A drone's battery slides forward into the tail and must hook itself there. Design its rocking latch.

Datum: rocking axis at the centre plane; y to the tail, z up.
- Pack: a channel 8.4 mm wide, with grooves 2.4 mm high out to x ±5.7 for the pivot. Its edge at z 2.5, y 13.7 to 15, stops upward motion. A floor at z -3.3, behind y 15.1, stops downward motion. Ribs at x ±4.3 to ±5.6, below z 1.2, close the grooves behind y 1.2.
- Hull: the tail wall's inner face is at y 11.8 and its lower edge at z 2.7. It must push the latch down on entry.
- Spring: 3.6 mm across, on the floor at y 18.4, 11.1 mm long at rest. It pushes with 4.2 N, and 7 N when pressed.
- Finger opening: x ±7.75, y up to 22.5; the pack's top is at z 6.7.
- Release within 10 N; hold a 20 N tug on the pack.
- 50,000 a year.

The latch is one ABS moulding: pivot pins at the front, a tongue with the hook, and the finger tab at the rear. The tab sits over the spring, so the finger meets little more than the spring's 7 N; at the tab's front edge it is 8.3 N.

The hook's tip stands 1.2 mm above the wall's lower edge. An 8° swing brings all of the hook at least 0.3 mm below that edge. In front of it a 15° ramp lets the wall push the latch down on entry. The hook's face leans 10°, which eases its way past the wall. The wall's push still acts above the axis by enough that a tug draws the hook further in.

The pins are 2.3 mm across. A 20 N tug puts 10 N on each, 0.85 mm from the tongue, which is 7 MPa in bending. The heel is bevelled by 8°, so it lands flat on the floor. The tab and tongue are cored from below to even out the walls, and a round pocket keeps the spring upright.

The model, in build123d:

```python
"""Battery latch, drawn in the drone's coordinates: the rocking axis, the brief's datum, lies at y 63.5, z 43.

It rocks on two pins at its nose. The tail wall's lower edge on the ramp swings it down; a pull on the pack draws the hook further in."""

from math import atan2, cos, degrees, radians, sin, tan
from build123d import *

WALL = 1.4  # beside the tongue's core
THIN = 1.2  # the tab's top and sides
DRAFT = 0.6
TAIL_Y = 77
LATCH_HALF, LATCH_TAB_Y, LATCH_TAB_Z = 7.5, (79, 85.4), (47.6, 52)
LATCH_Y, LATCH_Z, LATCH_SWING, LATCH_PIN_D, LATCH_PIN_X = 63.5, 43, 8, 2.3, 5.5
TONGUE_HALF, TONGUE_Z, CATCH_Y, HOOK_H, HOOK_RAMP, HOOK_LEAN = 4, 45.5, TAIL_Y - 1.85, 1.4, 15, 10
SHELF_Z = 39.7
LATCH_SPRING_Y = 81.9
LATCH_SPRING = {"wire": 0.45, "outer": 3.6, "active_coils": 12, "free_length": 15, "fitted_length": round(LATCH_TAB_Z[1] - THIN - SHELF_Z, 2)}  # 4 N


def rise(run, angle):
    return run * tan(radians(angle))


def polar(origin, reach, angle, aside=0):
    """The point that lies reach from origin along angle, and aside to the left of that line."""
    c, s = cos(radians(angle)), sin(radians(angle))
    return origin[0] + reach * c - aside * s, origin[1] + reach * s + aside * c


def bearing_to(a, b):
    return degrees(atan2(b[1] - a[1], b[0] - a[0]))


def inset(points, by):
    """An anticlockwise outline with its sides moved inward, all by one size or each by its own."""
    by = by if isinstance(by, list) else [by] * len(points)
    lines = []
    for a, b, d in zip(points, [*points[1:], points[0]], by):
        nx, ny = polar((0, 0), 1, bearing_to(a, b) + 90)
        lines.append((nx, ny, nx * a[0] + ny * a[1] + d))
    return [((c * e - b * f) / (a * e - b * d), (a * f - c * d) / (a * e - b * d)) for (a, b, c), (d, e, f) in zip([lines[-1], *lines], lines)]


def prism(points, levels, plane=Plane.XY):
    """A faceted extrusion: the outline, set in at each (height, inset)."""
    rings = [[plane.from_local_coords((x, y, z)) for x, y in inset(points, by)] for z, by in levels]
    sides = [[a[i - 1], a[i], b[i], b[i - 1]] for a, b in zip(rings, rings[1:]) for i in range(len(points))]
    return Solid(Shell([Face(Wire.make_polygon(corners)) for corners in (rings[0], rings[-1], *sides)])).clean()


def rib(x0, x1, y0, y1, root, tip, draft=DRAFT, plane=Plane.XY):
    """A block of these sizes at its tip, which grows toward its root."""
    x0, x1 = sorted((x0, x1))
    return prism([(x0, y0), (x1, y0), (x1, y1), (x0, y1)], [(root, -rise(abs(tip - root), draft)), (tip, 0)], plane)


def peg(x, y, d, root, tip, draft=DRAFT, plane=Plane.XY):
    """A boss or a core pin, d across at its tip."""
    base = Plane(plane.from_local_coords((x, y, root)), z_dir=plane.z_dir * (1 if tip > root else -1))
    length = abs(tip - root)
    return Solid.make_cone(d / 2 + rise(length, draft), d / 2, length, base) if draft else Solid.make_cylinder(d / 2, length, base)


def pair(shape):
    return [shape, shape.mirror(Plane.YZ)]


def one(shape):
    """The single solid that a cut has left."""
    return max(shape.solids(), key=lambda s: s.volume)


(front, rear), (neck, top), half = LATCH_TAB_Y, LATCH_TAB_Z, TONGUE_HALF
nose, low, crest = LATCH_Y - LATCH_PIN_D / 2, LATCH_Z - LATCH_PIN_D / 2, (CATCH_Y - rise(HOOK_H, HOOK_LEAN), TONGUE_Z + HOOK_H)
outline = lambda x, y0, y1: [(-x, y0), (x, y0), (x, y1), (-x, y1)]
with BuildPart() as latch:
    add(prism(outline(LATCH_HALF, front, rear), [(neck, 0), (top, [0.06, 0.06, 1, 0.06])]))
    fillet(latch.edges().group_by(Axis.Z)[-1], 0.5)
    # the stem, whose heel is bevelled to land flat, the tongue with its hook, and the pins
    stem = prism(outline(half, front, rear), [(low, [-0.1, 0.06, 0.06, 0.06]), (neck, 0)])
    add(stem.split(Plane((0, front, low), x_dir=(1, 0, 0), z_dir=(0, -sin(radians(LATCH_SWING)), cos(radians(LATCH_SWING))))))
    side = [(nose - 1, low), (front, low), (front, TONGUE_Z), (CATCH_Y, TONGUE_Z), crest, (crest[0] - 0.9, crest[1]), (nose - 1, crest[1] - rise(crest[0] + 0.1 - nose, HOOK_RAMP))]
    add(one(prism(side, [(-8, 0), (8, 0)], Plane.YZ) & prism(outline(half, nose, rear), [(low - 1, 0.03), (LATCH_Z, 0), (neck, 0.06)])))
    add(peg(LATCH_Y, LATCH_Z, LATCH_PIN_D, -LATCH_PIN_X, LATCH_PIN_X, 0, Plane.YZ))
    # the spring's pocket and the coring
    add([peg(0, LATCH_SPRING_Y, LATCH_SPRING["outer"] + 0.3, low, top - THIN), rib(WALL - half, half - WALL, LATCH_Y + 5, front - 2, low - 1, TONGUE_Z - 1.6),
         *pair(rib(half + 0.2, LATCH_HALF - THIN, front + THIN, rear - 2, neck - 1, top - THIN))], mode=Mode.SUBTRACT)

result = latch.part
```
